Between the robot's slewing ring and the steel plate that carries the rack, we need a flat spacer. Without it the turning plate would rub on a fixed plastic guard.

Zero is the top face of the ring's turning part. That face runs from 384 to 450 mm in diameter and has eight M10 threads on a 420 mm circle. The guard surrounds it with a 466 mm opening, and its top stands 1.25 mm above zero. The heads of the guard's four screws stand another 2.2 mm higher, under the turning plate. A fixed cover, 316 mm across, lies 2 mm below zero.

The load plate lies on top, with matching countersunk holes and a 294 mm opening in its middle. A camera looks up through that opening, so keep it clear.

The spacer passes on 15.5 kN, and a tilting moment of 2.2 kN·m when the robot brakes. Leave at least 4 mm between guard and plate, but add no more than 8 mm to the height. We build 300 robots a year.

The guard's screw heads reach 3.45 mm above the ring, and 4 mm of air is wanted, so the spacer must be at least 7.45 mm thick. A 6.35 mm plate would leave 5.1 mm over the guard itself but only 2.9 mm over the heads, which is 1.1 mm too little. The spacer is therefore 7.94 mm thick (5/16 inch plate), which leaves 4.49 mm over the heads and stays within the 8 mm allowed.

Its eight screws keep it in compression. On the ring's face, 15.5 kN over 43,000 mm² is 0.36 MPa, and the tilting moment adds about 0.5. Strength does not ask for steel, so I use 5052-H32 aluminium, which is lighter and does not rust between two bolted faces.

The outside is 460 mm, which covers the whole ring face and turns inside the guard's opening with 3 mm of room all round. The bore is 294 mm, the same as the plate's, so it does not narrow the camera's view. It also overlaps the edge of the fixed cover and shields the gap there.

Eight 11 mm holes let the plate's M10 screws pass through to the ring. The piece is a plain laser-cut ring.

The part in CadQuery (millimetres):

```python
"""Spreader. Stands the plate clear of the ring guard."""

import cadquery as cq

CLEAR = {3: 3.4, 4: 4.5, 5: 5.5, 6: 6.6, 8: 9, 10: 11}  # ISO 273 clearance holes
SPREADER_T = 7.94  # 5/16 inch plate; clears the heads of the guard's screws by 4.49
PLATE_BORE = 294
PLATE_PCD = 420
PLATE_SCREWS = 8
SPREADER_D = 460

result = (
    cq.Workplane("XY")
    .circle(SPREADER_D / 2)
    .circle(PLATE_BORE / 2)
    .polarArray(PLATE_PCD / 2, 0, 360, PLATE_SCREWS)
    .circle(CLEAR[10] / 2)
    .extrude(SPREADER_T)
)
```
